Two speed controllers and a radio receiver lie on the rear arms of a racing quadcopter and need a cover against grass and knocks. Take the plate's top as z = 0, with x left and y aft of the craft's centre. The arms run inward at 34° from motors at (±75, 76). On each lies a board 38 x 13.6 mm, its top at z = 2.2, from 28 to 66 mm along the arm. The receiver is at (0, 41), 20 x 11 mm and under 5 mm tall. Three phase leads leave each board toward its motor, supply and signal leads run forward about x = ±11, from 7.5 to 15.8 mm off the middle and up to z = 5.9, and a thin antenna wire leaves aft at x = 0. The receiver's plug, under 6.5 mm across, passes upward at (-7, 32.5). Tapping screws of 2.2 mm come up through the 3 mm plate at (0, 31) and (±8, 49.5), reaching z = 5. A 6 g transmitter is taped on top. Boards fill the space ahead of y = 25.5, and blades sweep above z = 16. Yearly need: 10,000.

One cover over both arms and the bay between them needs three screws; separate covers would each need their own and leave seams over the receiver. It is moulded in ABS, which holds a thin flat shape and takes tapping screws.

The cover is 8 mm high with 1.2 mm walls, far below the blades. Over the arms it is 17 mm wide outside, which leaves nearly 0.5 mm on each side of the boards. The front wall at y = 26.5 stays 1 mm behind the board stack.

Every lead but the receiver's plugged one leaves through a notch open at the bottom edge: 14.2 mm wide for the phase leads, 11 mm for the supply leads, 3 mm for the antenna. The cover can then be lowered over soldered wiring, and the mould needs no slides. The receiver's plug goes through a 6.5 mm hole in the roof.

The bosses are 4.4 mm across at the foot with 1.7 mm pilot holes. Walls have 1° of draft, and the top edge is chamfered by 0.8 mm.

CAD program (build123d, mm):

```python
"""Rear housing, in the craft's coordinates: the plate's top, z = 0 in the brief, lies at z = 24.5 here.

Whatever is drawn for end = -1 belongs to the front housing, a similar cover on the front arms.
"""

import math
from build123d import *

MOTOR_X, MOTOR_Y = 75, 76
FRONT_SWEEP, REAR_SWEEP = 11, 34  # arms, from the x axis
BASE_Z, BASE_T = 21.5, 3
BASE_TOP = BASE_Z + BASE_T
M2_CLEAR = 2.2
M2_SINK_D = 4.5
TAPPING_PILOT = 1.7
SPACER_AT = [(23.5, 50.5), (-31, 35)]  # not for this part: (y, z) of a spacer on the battery deck and of one on the front housing
SPACER_SCREW_X = 3.3
WALL = 1.2
DRAFT = 1
HOUSING_H, HOUSING_HALF, HOUSING_CHAMFER = 8, 8.5, 0.8
HOUSING_TOP = BASE_TOP + HOUSING_H
HOUSING_Y, HOUSING_SIDE_X = 26.5, 18.8  # the wall that faces the board stack: its distance from the craft's centre, and half its length
FRONT_END, REAR_END = 20.5, 25.5  # from the motor's axis to the housing's end
FRONT_OFFSET = 1  # the front housing sits this far behind its arms' middle
FRONT_HOUSING_Y, REAR_HOUSING_Y = -78.5, 54
HOUSING_WINDOW = [(7.5, -54), (11, -33.6)]
HOUSING_SCREW_AT, HOUSING_SCREW_BOSS_D = (8.7, -69.5), 5.6
REAR_BOSSES, BOSS_D = [(0, 31), (-8, 49.5), (8, 49.5)], 4.4
PHASE_NOTCH, LEAD_NOTCH, LEAD_NOTCH_X = (14.2, 4.4), (11, 6.6), 11
LAMP_NOTCH, RECEIVER_HOLE_AT, RECEIVER_HOLE_D = (3, 4), (-7, 32.5), 6.5  # the hole passes a JST SH plug
ESC_SIZE = (38, 13.6)
ESC_GAP = 2.5
UP = (Align.CENTER, Align.CENTER, Align.MIN)


def tan(degrees):
    return math.tan(math.radians(degrees))


def polar(r, degrees):
    return r * math.cos(math.radians(degrees)), r * math.sin(math.radians(degrees))


def both_sides(half):
    """A closed outline from its half on +x."""
    return [*half, *[(-x, y) for x, y in reversed(half) if x]]


def inset(points, d):
    """The outline with every side moved inward by d."""
    turn = math.copysign(1, sum(a[0] * b[1] - a[1] * b[0] for a, b in zip(points, points[1:] + points[:1])))
    moved = []
    for before, here, after in zip(points[-1:] + points[:-1], points, points[1:] + points[:1]):
        a, b = (Vector(here) - Vector(before)).normalized(), (Vector(after) - Vector(here)).normalized()
        k = turn * d / (1 + a.dot(b))
        moved.append((here[0] - k * (a.Y + b.Y), here[1] + k * (a.X + b.X)))
    return moved


def tiers(plane, points, steps):
    """A faceted body on an outline; each step is (height over the plane, inset)."""
    return Solid.make_loft([Wire.make_polygon([plane.from_local_coords((*p, h)) for p in inset(points, d)]) for h, d in steps], ruled=True)


def arm(end, along, side, hand=1):
    """(x, y) on the front (end -1) or rear (end 1) arm: along it from the motor, and sideways away from the craft's middle."""
    c, s = polar(1, REAR_SWEEP if end > 0 else FRONT_SWEEP)
    return hand * (MOTOR_X - along * c - side * s), end * (MOTOR_Y - along * s + side * c)


def arm_place(end, hand, along, z):
    """A place on an arm, with x pointing to the motor."""
    c, s = polar(1, REAR_SWEEP if end > 0 else FRONT_SWEEP)
    return Location((*arm(end, along, 0, hand), z), math.degrees(math.atan2(end * s, hand * c)))


HOUSING_SCREWS = [(x * HOUSING_SCREW_AT[0], HOUSING_SCREW_AT[1]) for x in (-1, 1)]
DECK_SCREWS, FRAME_SCREWS = ([(x * SPACER_SCREW_X, y) for x in (-1, 1)] for y, _ in SPACER_AT)


def housing_outline(end):
    h = HOUSING_HALF
    if end < 0:
        return both_sides([(0, FRONT_HOUSING_Y), (10, FRONT_HOUSING_Y), arm(-1, 51, h - FRONT_OFFSET), arm(-1, FRONT_END, h - FRONT_OFFSET), arm(-1, FRONT_END, -h - FRONT_OFFSET), arm(-1, 52, -h - FRONT_OFFSET), (HOUSING_SIDE_X, -47), (HOUSING_SIDE_X, -HOUSING_Y)])
    return both_sides([(HOUSING_SIDE_X, HOUSING_Y), arm(1, 64, -h), arm(1, REAR_END, -h), arm(1, REAR_END, h), arm(1, 62, h), (12.5, REAR_HOUSING_Y)])


def housing_room(end, wall):
    """The inside of a housing with this wall."""
    return tiers(Plane.XY.offset(BASE_TOP), housing_outline(end), [(-1, wall - tan(DRAFT)), (HOUSING_H - wall, wall + (HOUSING_H - wall) * tan(DRAFT))])


def housing_notches(end):
    """Ways for the leads, open toward the base plate: bodies to cut away, each drawn with x pointing through the wall."""
    notches = [(esc_place(end, hand, BASE_TOP) * Pos(ESC_SIZE[0] / 2 + ESC_GAP), PHASE_NOTCH) for hand in (-1, 1)]
    notches += [(Location((hand * LEAD_NOTCH_X, end * HOUSING_Y, BASE_TOP), 90), LEAD_NOTCH) for hand in (-1, 1)]
    notches.append((Location((0, REAR_HOUSING_Y if end > 0 else FRONT_HOUSING_Y, BASE_TOP), 90), LAMP_NOTCH))
    return [tiers(Plane(place), [(-2, -w / 2), (2, -w / 2), (2, w / 2), (-2, w / 2)], [(-1, -tan(3)), (h, h * tan(3))]) for place, (w, h) in notches]


def esc_place(end, hand, z):
    """A speed controller's middle, x pointing to its motor."""
    return arm_place(end, hand, (REAR_END if end > 0 else FRONT_END) + ESC_GAP + ESC_SIZE[0] / 2, z) * Pos(0, hand * (end < 0) * FRONT_OFFSET)


end = 1

lean = (HOUSING_H - HOUSING_CHAMFER) * tan(DRAFT)
ceiling = HOUSING_H - WALL
with BuildPart() as cover:
    add(tiers(Plane.XY.offset(BASE_TOP), housing_outline(end), [(0, 0), (HOUSING_H - HOUSING_CHAMFER, lean), (HOUSING_H, lean + HOUSING_CHAMFER)]))
    room = housing_room(end, WALL)
    add(room.fillet(WALL / 3, room.edges().group_by(Axis.Z)[-1]), mode=Mode.SUBTRACT)
    add(housing_notches(end), mode=Mode.SUBTRACT)
    with Locations(*[(x, y, BASE_TOP) for x, y in (REAR_BOSSES if end > 0 else FRAME_SCREWS)]):
        Cone(BOSS_D / 2, BOSS_D / 2 + ceiling * tan(DRAFT), ceiling, align=UP)
        if end > 0:
            Cylinder(TAPPING_PILOT / 2, ceiling, align=UP, mode=Mode.SUBTRACT)
        else:
            Cone(M2_CLEAR / 2 + HOUSING_H * tan(DRAFT), M2_CLEAR / 2, HOUSING_H, align=UP, mode=Mode.SUBTRACT)
    if end < 0:
        with Locations(*[(x, y, BASE_TOP) for x, y in HOUSING_SCREWS]):
            Cone(HOUSING_SCREW_BOSS_D / 2, HOUSING_SCREW_BOSS_D / 2 + ceiling * tan(DRAFT), ceiling, align=UP)
            Cone(M2_CLEAR / 2 + ceiling * tan(DRAFT), M2_CLEAR / 2, ceiling, align=UP, mode=Mode.SUBTRACT)
        with Locations(*[(x, y, HOUSING_TOP) for x, y in HOUSING_SCREWS]):
            CounterSinkHole(M2_CLEAR / 2, M2_SINK_D / 2, HOUSING_H, 90)
        add(tiers(Plane.XY.offset(HOUSING_TOP), both_sides(HOUSING_WINDOW), [(-WALL, 0), (0, 0)]), mode=Mode.SUBTRACT)
    else:
        with Locations((*RECEIVER_HOLE_AT, HOUSING_TOP)):
            Hole(RECEIVER_HOLE_D / 2, WALL)

result = cover.part
```
